High in a picking robot's cabinet, one plate carries the arm, deck and order tray, and should be light. From the robot's centre (x across, y rearward, mm), it lies on posts with M8 threads at (±135, −165) and (±135, 223). The arm's 118 x 112 base sits at (0, −122) with M6 screws at ±48, ±45 from there; its cables need a 60 hole. M4 spacers stand at (±146, −174), (−90 and 127, −145 and −48), the tray's at (−44 and 166, 26 and 166), and the console's at (−139, 159), (−109, 159) and (−109, 215). A conduit holder takes M4 at (70 and 95, −136). Bushed 24 holes lie at (−123, 183) and (84, −110). On the left a recess wall at x = −153 takes five M4 screws, at y = −164, −104, −32, 40 and 100. Keep x above 195 free. The arm tilts with up to 120 N m; 100 a year.

The arm's moment settles the thickness. Tilting sideways, 120 N m over posts 270 mm apart is 444 N at a front post, if the rear pair takes nothing. The plate bends beside the arm's base, 76 mm in from the post: 34 N m over 112 mm of width. At 10 mm thick that is 18 MPa. Tilting forward is harder on it: over the 388 mm between front and rear posts, 120 N m is 309 N at the rear pair, if the posts themselves take no bending. Half of that, 155 N, bends the 44 mm strip to the right of the window, up to 227 mm from its post: 35 N m, or 48 MPa. 6061-T6 yields at about 240 MPa, so 10 mm is strong enough. The five screws in the left edge want that thickness too; an M4 in a 10 mm edge keeps 3 mm on each side.

I use aluminium because the plate sits high. It measures 338 x 418 mm. Behind the arm, among the tray's spacers, the strips at both sides can carry the load to the rear posts, so I cut a window of 170 x 210 mm with 20 mm corners. It takes out 0.95 kg and leaves about 2.7 kg.

Laser cutting gives outline and window in one go, and the threads follow in a jig. It is hidden under the deck, so it stays bare.

The model, in OpenSCAD:

```openscad
// Top plate.

$fn = 96;
eps = 0.01;

SHEET = 2;
PITCH = [[2, 0.4], [2.5, 0.45], [3, 0.5], [4, 0.7], [5, 0.8], [6, 1], [8, 1.25], [10, 1.5]];
TAP_DRILL = [[2, 1.6], [2.5, 2.05], [3, 2.5], [4, 3.3], [5, 4.2], [6, 5], [8, 6.8], [10, 8.5]];
CLEARANCE = [[2, 2.4], [2.5, 2.9], [3, 3.4], [4, 4.5], [5, 5.5], [6, 6.6], [8, 9]];
SEAM_Y = -184;
BACK_Y = 240;
POST = 30;
POST_X = 135;
POST_Y = [-165, BACK_Y - SHEET - 15];
TOP_PLATE = 10;
TOP_WINDOW_AT = [56, 101];
TOP_WINDOW = [170, 210, 20];  // lightens the top plate between the bin's spacers
NICHE_X = -155;
NICHE_Y = [-182, 118];
RACK_PITCH = 72;
NICHE_MID = (NICHE_Y[0] + NICHE_Y[1]) / 2;
BIN_AT = [61, 96];
CONSOLE_AT = [-133, 187];
GLAND_AT = [90, -136];
DUCT_D = 60;
CONSOLE_DUCT = CONSOLE_AT + [10, -4];
GLAND_DUCT = GLAND_AT + [-6, 26];
SMALL_DUCT_D = 24;
J1_AT = [0, -122];
ARM_PLATE_BOLTS = [96, 90];

function corners(length, width, centre = [0, 0]) =
    [for (i = [-1, 1], j = [-1, 1]) centre + [i * length / 2, j * width / 2]];

CABINET_POSTS = [for (side = [-1, 1], y = POST_Y) [side * POST_X, y]];
DECK_CORNERS = [for (x = [-146, 146]) [x, SEAM_Y + 10]];
FRAME_SCREWS = [for (x = [-90, 127], y = [-145, -48]) [x, y]];
BIN_SCREWS = corners(210, 140, BIN_AT);
CONSOLE_SCREWS = [[-6, -28], [24, -28], [24, 28]];
CONSOLE_HOLES = [for (p = CONSOLE_SCREWS) CONSOLE_AT + p];
DECK_SPACERS = concat(DECK_CORNERS, FRAME_SCREWS, BIN_SCREWS, CONSOLE_HOLES);
RACK_SCREW_Y = [-132, -RACK_PITCH, 0, RACK_PITCH, 132];  // from the recess's middle
GLAND_SCREWS = [[-20, 0], [5, 0]];

left = NICHE_X + SHEET;
right = 185;
front = POST_Y[0] - POST / 2;
rear = POST_Y[1] + POST / 2;

module rounded_rectangle(length, width, r) {
    offset(r = r)
        square([length - 2 * r, width - 2 * r], center = true);
}

module holes(places, d) {
    for (p = places)
        translate([p[0], p[1], -eps])
            cylinder(d = d, h = TOP_PLATE + 2 * eps);
}

// Blind thread, drilled two pitches deeper.
module tapped(m, depth) {
    drill = lookup(m, TAP_DRILL);
    drilled = depth + 2 * lookup(m, PITCH);
    rotate_extrude()
        polygon([
            [0, eps],
            [m / 2, eps],
            [m / 2, -depth],
            [drill / 2, -depth],
            [drill / 2, -drilled],
            [0, -drilled - drill / 2 / tan(59)]
        ]);
}

difference() {
    linear_extrude(TOP_PLATE)
        difference() {
            translate([(left + right) / 2, (front + rear) / 2])
                rounded_rectangle(right - left, rear - front, 4);
            translate(TOP_WINDOW_AT)
                rounded_rectangle(TOP_WINDOW[0], TOP_WINDOW[1], TOP_WINDOW[2]);
        }
    holes([J1_AT], DUCT_D);
    holes([CONSOLE_DUCT, GLAND_DUCT], SMALL_DUCT_D);
    holes(CABINET_POSTS, lookup(8, CLEARANCE));
    holes(corners(ARM_PLATE_BOLTS[0], ARM_PLATE_BOLTS[1], J1_AT), 6);
    holes(concat(DECK_SPACERS, [for (p = GLAND_SCREWS) GLAND_AT + p]), 4);
    for (y = RACK_SCREW_Y)
        translate([left, NICHE_MID + y, TOP_PLATE / 2])
            rotate([0, -90, 0])
                tapped(4, 10);
}
```
